Inside the end of a linear guide's block, 2.381 mm steel balls turn through 180 degrees on a path of 2.4 mm radius, and this part is the inner wall of that turn; the outer wall is a channel 2.7 mm in diameter in a plastic cap. It sits in a half-round seat of 1.6 mm radius and 3.6 mm length, whose open side is closed by a flat steel face, and it must stay in the seat by itself until that face is fitted. Each end of the seat has a recess for a gate stub, 2.8 mm wide and reaching 0.6 mm in from the flat side; it is 0.5 mm deep at the end where the grease arrives and 0.2 mm at the other. Grease arrives on the flat side at one end of the seat, through a way 0.7 mm wide, and has to get to the balls, which pass unloaded at up to 1 m/s. The yearly need is 400,000 pieces.

The load is light and the balls slide past, so acetal does the job. At 400,000 a year it is injection moulded in many cavities, with the flat back as parting face so that no flash runs along the ball path.

The shape is half a spool. Its groove has the channel's own 1.35 mm radius, so the two walls make one round passage with 0.16 mm of room a side. That leaves a core of 1.05 mm radius.

The flanges have a radius of 1.61 mm in the 1.6 mm seat, so the steel face clamps them by 0.01 mm. Until then a small rib on each end holds the piece. Over the ribs it is 3.68 mm long, 0.04 mm tight at each end. The ends themselves stand back 0.1 mm from the seat, so only the ribs touch there. The gate is on one end, beside the grease groove and within 0.6 mm of the back. With the shallower recess there is 0.3 mm of room for its stub, so a stub of up to 0.25 mm clears whichever way round the guide is put in.

Two crossed grooves in the back, 0.7 mm wide and 0.3 mm deep, take grease along the guide and out to the balls.

The model, in CadQuery:

```python
"""Return guide. A half spool about Y, the inner wall of the turn; its flat back is at Z = 0."""

import cadquery as cq

TURN_R = 2.4
TURN_D = 2.7
OIL_W = 0.7
OIL_DEPTH = 0.3
GUIDE_R, GUIDE_L, GATE_ROOM = 1.6, 3.6, 0.1  # the seat, and room at its ends
GUIDE_PRESS = 0.01  # the cap clamps the guide's flanges on the body
RIB_R, RIB_H, RIB_PRESS = 0.3, 1.2, 0.04  # a crush rib on each end holds the guide in its seat
ABOVE = (True, True, False)


def guide_grooves():
    """The oil's way along the guide's back and out to the balls."""
    along = cq.Workplane("XY").box(OIL_W, GUIDE_L + 2 * RIB_PRESS, OIL_DEPTH, centered=ABOVE)
    across = cq.Workplane("XY").box(2 * GUIDE_R, OIL_W, OIL_DEPTH, centered=ABOVE)
    return along.union(across)


profile = (
    cq.Sketch()
    .push([(-(GUIDE_R + GUIDE_PRESS) / 2, 0)])
    .rect(GUIDE_R + GUIDE_PRESS, GUIDE_L - 2 * GATE_ROOM)
    .reset()
    .push([(-TURN_R, 0)])
    .circle(TURN_D / 2, mode="s")
    .reset()
)
guide = cq.Workplane("XY").placeSketch(profile).revolve(180, (0, 0, 0), (0, 1, 0))

rib_y = GUIDE_L / 2 + RIB_PRESS - RIB_R
for y in (-rib_y, rib_y):
    guide = guide.union(cq.Workplane("XY", origin=(0, y, 0)).circle(RIB_R).extrude(RIB_H))
    guide = guide.union(cq.Workplane("XY", origin=(0, y, RIB_H)).sphere(RIB_R))

result = guide.cut(guide_grooves())
```
